- A housing over a mower's height-adjusted blade motor. It holds the upper ends of the guides and carries the main circuit board.
- Datum: the blade's axis on the floor it stands on.
- Floor: pilot holes for 4.2 mm screws at (±67, ±36). A seal ring 106 mm across is screwed down on it round the blade's axis, with screw heads up to z = 6.5.
- Two 8 mm guide rods at (±44, 44), tops at z = 103.5. The moving unit's own rod spacing varies slightly, and the slide must not bind.
- The moving unit needs x ±54, y −43 to 76, and must be stopped at z = 95, at its guide bushes.
- Lifting screw at (0, 62), in a flanged bush of 10 mm outside; it pushes up with 100 N. Each rod's top pushes sideways with 100 N.
- Circuit board 148 × 112: screws at (±50, −42) and (±50, 30), underside at z = 115.
- The motor's leads and warm air leave at the front (−y), near the top.
- Dry, warm; 3,000 a year.

Rods, screw and board all need one stiff roof at fixed heights, so I mould an upturned pot in glass-filled polypropylene with 3 mm walls that follow the moving unit's outline and, at the front, stand clear of the seal ring. A flange at the foot takes the four screws.

Two bosses hang from the roof to z = 95. They hold the rods and are also the upper stop. One socket is round; the other is a slot with 0.6 mm either way, so the second rod takes whatever spacing the moving unit has. The sockets end at z = 104, half a millimetre above the rods, so the pot seats on its flange and not on them.

The screw's bush goes into the roof from below, so that its flange takes the upward push; a low boss on top gives it length.

Four slim posts lift the board to 115, clear of the roof. A notch 50 mm wide and 15 deep in the front upper edge lets out leads and warm air.

The model, in CadQuery:

```python
"""Drum. Heights are from the ground; the floor it stands on, the brief's z = 0, is at 121."""

import math
import cadquery as cq

WALL = 3
DRAFT = 1
PILOT = {2.9: 2.3, 3.5: 2.8, 4.2: 3.3}  # cored for thread-forming screws
CLEAR = {2.9: 3.2, 3: 3.4, 3.5: 3.9, 4: 4.5, 4.2: 4.6, 5: 5.5, 6: 6.6}
CUT_HIGH = 70
PLATFORM_TOP = 121
CUP_TOP = 145
ROD_AT = (44, 44)
ROD_D = 8
ROD_FLOAT = 0.6
SCREW_Y = 62
DRUM_TOP = 228
ROD_TOP = DRUM_TOP - WALL
DRUM_CORNERS = [(60, -59), (60, 58), (24, 82)]  # one side
DRUM_SCREWS = [(side * 67, y) for side in (1, -1) for y in (-36, 36)]
MAIN_BOARD_Y = -6
MAIN_BOARD_HOLES = (100, 72)
MAIN_BOARD_Z = 236
DRUM_NOTCH, DRUM_NOTCH_AT, DRUM_NOTCH_FOOT = (50, 20, 4), (5, -56), 213  # for the blade motor's leads and its warm air


def tan(degrees):
    return math.tan(math.radians(degrees))


def pair(x, y):
    return [(x, y), (-x, y)]


def grid(spans, y=0):
    return [(sx * spans[0] / 2, sy * spans[1] / 2 + y) for sx in (1, -1) for sy in (1, -1)]


def rounded(width, length, radius):
    return cq.Sketch().rect(width, length).vertices().fillet(radius)


def both_sides(points):
    return [*points, *((-x, y) for x, y in points[::-1])]


def level(z):
    return cq.Workplane("XY", origin=(0, 0, z))


def bosses(points, diameter, wide, narrow, draft=DRAFT):
    """Round bosses of that diameter at the height narrow."""
    height = abs(narrow - wide)
    radii = (diameter / 2 + height * tan(draft), diameter / 2)
    cone = cq.Solid.makeCone(*(radii if narrow > wide else radii[::-1]), height)
    return level(min(wide, narrow)).pushPoints(points).eachpoint(lambda loc: cone.moved(loc))


def holes(points, diameter, start, end):
    return level(start).pushPoints(points).circle(diameter / 2).extrude(end - start)


RODS = pair(*ROD_AT)


def rod_sockets(diameter, start, end):
    """One guide rod stands in a round hole and the other in a slot, where it takes the moving unit's own rod spacing."""
    slot = level(start).center(*RODS[1]).slot2D(2 * ROD_FLOAT + diameter, diameter).extrude(end - start)
    return holes(RODS[:1], diameter, start, end).union(slot)


MAIN_BOARD_SCREWS = grid(MAIN_BOARD_HOLES, MAIN_BOARD_Y)
HEAD_BUSH = (8, 10, 7.5, 15)
ROD_SOCKET = CUT_HIGH + CUP_TOP + 1


def drum_body(inset):
    # inward and out again, which rounds the corners
    return (
        level(PLATFORM_TOP)
        .polyline(both_sides(DRUM_CORNERS))
        .close()
        .offset2D(-12)
        .offset2D(12 - inset)
        .extrude(DRUM_TOP - inset - PLATFORM_TOP, taper=DRAFT)
        .faces(">Z")
        .edges()
        .fillet(5 - inset)
    )


flange = (
    level(PLATFORM_TOP)
    .placeSketch(rounded(2 * DRUM_SCREWS[0][0] + 11, 2 * DRUM_SCREWS[1][1] + 14, 6))
    .extrude(WALL, taper=DRAFT)
)
notch = (
    cq.Workplane(cq.Plane((*DRUM_NOTCH_AT, DRUM_TOP), (1, 0, 0), (0, 0, -1)))
    .placeSketch(rounded(*DRUM_NOTCH))
    .extrude(DRUM_TOP - DRUM_NOTCH_FOOT, taper=3)
)

result = (
    drum_body(0)
    .union(flange)
    .cut(drum_body(WALL))
    .cut(holes(DRUM_SCREWS, CLEAR[4.2], PLATFORM_TOP, PLATFORM_TOP + WALL))
    .union(bosses(RODS, ROD_D + 5.5, ROD_TOP + 1, ROD_SOCKET))
    .cut(rod_sockets(ROD_D + 0.05, ROD_SOCKET, ROD_TOP))
    .union(bosses([(0, SCREW_Y)], HEAD_BUSH[1] + 5, ROD_TOP + 1, ROD_TOP + HEAD_BUSH[2] - 1))
    .cut(holes([(0, SCREW_Y)], HEAD_BUSH[1], ROD_TOP, MAIN_BOARD_Z))
    .union(bosses(MAIN_BOARD_SCREWS, 6, ROD_TOP + 1, MAIN_BOARD_Z))
    .cut(holes(MAIN_BOARD_SCREWS, PILOT[2.9], ROD_TOP, MAIN_BOARD_Z))
    .cut(notch)
)
```
